The driving gear of a 5:1 planetary stage turns at 3,000 rpm with 1.27 N·m, 3.8 at the peak. It meshes with three planets of 27 teeth, module 0.6, 20° pressure angle, whose centres lie 13.5 mm off the axis; they run inside a fixed ring of 72 teeth. It is carried by a steel hub, 20 mm across, with an 8 mm bore 10.5 mm deep. From the hub's end face, the planets' teeth lie between 4.4 and 14.4 mm, a carrier plate with a 15 mm opening lies between 1.3 and 3.8 mm, and the carrier's face closes the room at 15 mm. The gears run in grease. 500 a year.

The centre distance fixes the teeth: 2 x 13.5 / 0.6 - 27 = 18. Each of three meshes carries 3.8 / (3 x 0.0054) = 235 N at the peak. Over 8.8 mm of full contact, with a tooth form factor of 0.31, the root bears about 144 MPa. Every tooth meets a planet 3 x (1 - 1/5) = 2.4 times a turn, so the gear is 16MnCr5, hobbed and case-hardened.

The toothed part is 12 mm across and 14 mm long. It passes through the plate's opening and ends 1 mm short of the carrier. The teeth are thinned by 0.03 mm for backlash.

The shank is ground to 8.03 mm for a press fit in the hub, which needs no key in so small a shaft. A 1 mm wide relief, 7.5 mm across, lets the grinding wheel run out before the teeth.

CAD program (build123d, mm):

```python
"""Sun."""

import math
from collections import namedtuple
from build123d import *

LEAD_IN = 0.5
Turning = namedtuple("Turning", "outside inside grooves", defaults=[(), ()])


def polar(radius, angle):
    return radius * math.cos(math.radians(angle)), radius * math.sin(math.radians(angle))


MODULE = 0.6
SUN_TEETH = 18
PRESSURE_ANGLE = 20
BACKLASH = 0.03
SUN_SHANK_D, SUN_SHANK_L, SUN_W = 8, 10, 14
SUN_BLANK = Turning([(SUN_SHANK_D + 0.03, -SUN_SHANK_L, LEAD_IN), (SUN_SHANK_D + 0.03, 0), (MODULE * (SUN_TEETH + 2), 0), (MODULE * (SUN_TEETH + 2), SUN_W, LEAD_IN)], (),
                    [(SUN_SHANK_D - 0.5, SUN_SHANK_D + 0.03, -1, 0)])


def half_section(turning):
    """The half section of a turned shape, in the XZ plane."""
    inside = turning.inside or [(0, turning.outside[0][1]), (0, turning.outside[-1][1])]
    corners = [(d / 2, z, *more) for d, z, *more in [*turning.outside, *reversed(inside)]]
    with BuildSketch(Plane.XZ) as section:
        with BuildLine():
            for last, corner in zip([corners[-1], *corners], corners):
                RadiusArc(last[:2], corner[:2], -corner[3]) if len(corner) > 3 else Line(last[:2], corner[:2])
        make_face()
        for r, z, size in (corner[:3] for corner in corners if len(corner) > 2 and corner[2]):
            vertex = section.vertices().sort_by_distance((r, z))[0]
            chamfer(vertex, size) if size > 0 else fillet(vertex, -size)
        for root, mouth, start, end in turning.grooves:
            with Locations((mouth / 2, (start + end) / 2)):
                Rectangle(abs(root - mouth), end - start, mode=Mode.SUBTRACT)
    return section.sketch


def involute_outline(teeth, low, high, thinner):
    """Involute teeth between the radii low and high, the first along +x; for a ring gear they are its gaps."""
    pitch, angle = MODULE * teeth / 2, math.radians(PRESSURE_ANGLE)
    base, involute = pitch * math.cos(angle), lambda a: math.tan(a) - a
    half = lambda r: math.degrees((math.pi * MODULE / 2 - thinner) / (2 * pitch) + involute(angle) - involute(math.acos(min(base / r, 1))))
    radii = [max(low, base) + (high - max(low, base)) * k for k in (0, 0.15, 0.4, 0.7, 1)]
    with BuildSketch() as outline:
        with BuildLine():
            for middle in (k * 360 / teeth for k in range(teeth)):
                for side in (-1, 1):
                    Spline(*[polar(r, middle + side * half(r)) for r in radii])
                    if low < base:
                        Line(polar(low, middle + side * half(low)), polar(base, middle + side * half(base)))
                CenterArc((0, 0), high, middle - half(high), 2 * half(high))
                CenterArc((0, 0), low, middle + half(low), 360 / teeth - 2 * half(low))
        make_face()
    return outline.sketch


def gear_outline(teeth):
    return involute_outline(teeth, MODULE * (teeth / 2 - 1.25), MODULE * (teeth / 2 + 1.1), BACKLASH)


with BuildPart() as sun:
    revolve(half_section(SUN_BLANK), Axis.Z)
    extrude(gear_outline(SUN_TEETH), 2 * SUN_W, both=True, mode=Mode.INTERSECT)

result = sun.part
```
